A fitter reaches a motor's plugs through an opening in the side of a robot's wrist, and a removable hatch must close it to IP67. The opening is 68 x 108 mm with 14 mm corners; around it runs a machined land 14 mm wide, so its outside is 96 x 136 mm with 28 mm corners. From the centre, with the long side along y, there are M5 threads at (±41, ±32) and (0, ±61) mm. A 1 mm nitrile gasket on the land has to be squeezed evenly to 0.8 mm. The surface is sprayed with coolant and sometimes brushed by sleeves and hoses, and 800 robots a year need one.

Even pressure on a thin gasket is the task, so the plate has to stay flat between screws that stand up to 64 mm apart. I choose 4.76 mm S235, several times the gasket's thickness and simple to cut by laser.

The outline matches the land, so the gasket is covered to its edge and no lip catches a hose. Six 5.5 mm holes lie in the middle of the land, with 4.25 mm of metal outside them and the same width over the land toward the opening.

Tumbling takes the sharpness off the cut edges, and powder coating protects them from coolant.

The model, in CadQuery:

```python
"""Wrist hatch. Its centre lies at x = 395, its distance from the wrist's centre, and its inner face on z = 0."""

import cadquery as cq

CLEARANCE = {3: 3.4, 4: 4.5, 5: 5.5, 6: 6.6, 8: 9, 10: 11, 12: 13.5, 16: 17.5, 20: 21}


def grid(half_a, half_b, at=(0, 0)):
    return [(at[0] + i * half_a, at[1] + j * half_b) for i, j in ((1, -1), (1, 1), (-1, 1), (-1, -1))]


HATCH_SPOT = (395, 0)
HATCH_SHEET = 4.76
HATCH_THREADS = [*grid(41, 32), (0, -61), (0, 61)]

result = (
    cq.Workplane("XY", origin=(*HATCH_SPOT, 0))
    .rect(2 * 48, 2 * 68)
    .extrude(HATCH_SHEET)
    .edges("|Z")
    .fillet(28)
    .faces(">Z")
    .workplane(origin=(*HATCH_SPOT, HATCH_SHEET))
    .pushPoints(HATCH_THREADS)
    .hole(CLEARANCE[5])
)
```
